Twelve slats run front to back across a folding chair's seat. This part carries their front ends and ties the two side members together under the sitter's thighs.

Heights are measured down from the seat surface.

- Side members: inner faces 331.8 mm apart.
- Their mortises: upright, 20 mm high, 8 mm wide, 15 mm deep, centred 14 mm down.
- Slats: 12 mm thick, flush with the seat surface. Each ends in a tongue 6 mm thick and 5.5 mm long, its underside 12 mm down.
- Load: 830 N spread along the part, when a heavy sitter perches near the front.
- Indoor use, dry winters and humid summers.
- 12,000 a year.

Spread over the span, 830 N bends the rail with 830 × 332 / 8 = 34 Nm. At 33 mm high and 20 mm thick, less the groove, that is about 10 MPa, low for maple.

The slats' tongues need a groove 6.1 mm high, and it falls at the same height as the tenons. So the groove is 6 mm deep and stops 4 mm from the rail's middle plane, while the upright tenon is 7.9 mm thick and reaches 3.95 mm. The cutter can run straight through from end to end without touching the tenons. A 5.9 mm lip remains above the groove.

The piece is a moulded strip with 2 mm edges, kind to the thighs, then sawn, tenoned and grooved. Tenons are 14 mm long, so the shoulders close before they bottom.

The model, in FreeCAD:

```python
"""Seat front rail: X to the front, Y up, Z across the chair.

The origin is midway between the tenons, at their centre height, 14 mm below the seat surface.
SEAT_TOP and FRONT_TENON_Y are heights over the bolts on which the seat turns.
"""

import FreeCAD as App
import Part
from FreeCAD import Vector

WIDTH, THICK = 415, 20  # over the uprights; thickness of uprights, legs and seat rails
EDGE_R = 2
TENON_T = 8
TENON_L = 14
GLUE_GAP = 0.1
SEAT_TOP = 21
FRONT_RAIL_H = 33
WASHER_T = 1.6
SLAT_T = 12
TONGUE_T = 6
SLAT_GROOVE_DEPTH = 6
SEAT_TENON_W, FRONT_TENON_Y = 20, 7
SPAN = WIDTH - 2 * THICK
SEAT_SPAN = SPAN - 2 * (WASHER_T + THICK)


def tenon(width):
    """The section of a round-edged tenon for a mortise this long."""
    r = (TENON_T - GLUE_GAP) / 2
    y = (width - GLUE_GAP) / 2 - r
    edges = [
        Part.Arc(Vector(r, y, 0), Vector(0, y + r, 0), Vector(-r, y, 0)).toShape(),
        Part.LineSegment(Vector(-r, y, 0), Vector(-r, -y, 0)).toShape(),
        Part.Arc(Vector(-r, -y, 0), Vector(0, -y - r, 0), Vector(r, -y, 0)).toShape(),
        Part.LineSegment(Vector(r, -y, 0), Vector(r, y, 0)).toShape(),
    ]
    return Part.Face(Part.Wire(edges))


top = SEAT_TOP - FRONT_TENON_Y
rail = Part.makeBox(
    THICK, FRONT_RAIL_H, SEAT_SPAN, Vector(-THICK / 2, top - FRONT_RAIL_H, -SEAT_SPAN / 2)
)
rail = rail.makeFillet(EDGE_R, [e for e in rail.Edges if e.BoundBox.ZLength > SEAT_SPAN / 2])

length = SEAT_SPAN + 2 * TENON_L
tenons = tenon(SEAT_TENON_W).extrude(Vector(0, 0, length))
tenons.translate(Vector(0, 0, -length / 2))
rail = rail.fuse(tenons)

# groove for the slats' tongues
groove = Part.makeBox(
    SLAT_GROOVE_DEPTH,
    TONGUE_T + GLUE_GAP,
    WIDTH,
    Vector(-THICK / 2, top - SLAT_T, -WIDTH / 2),
)

result = rail.cut(groove).removeSplitter()
Part.show(result)
```
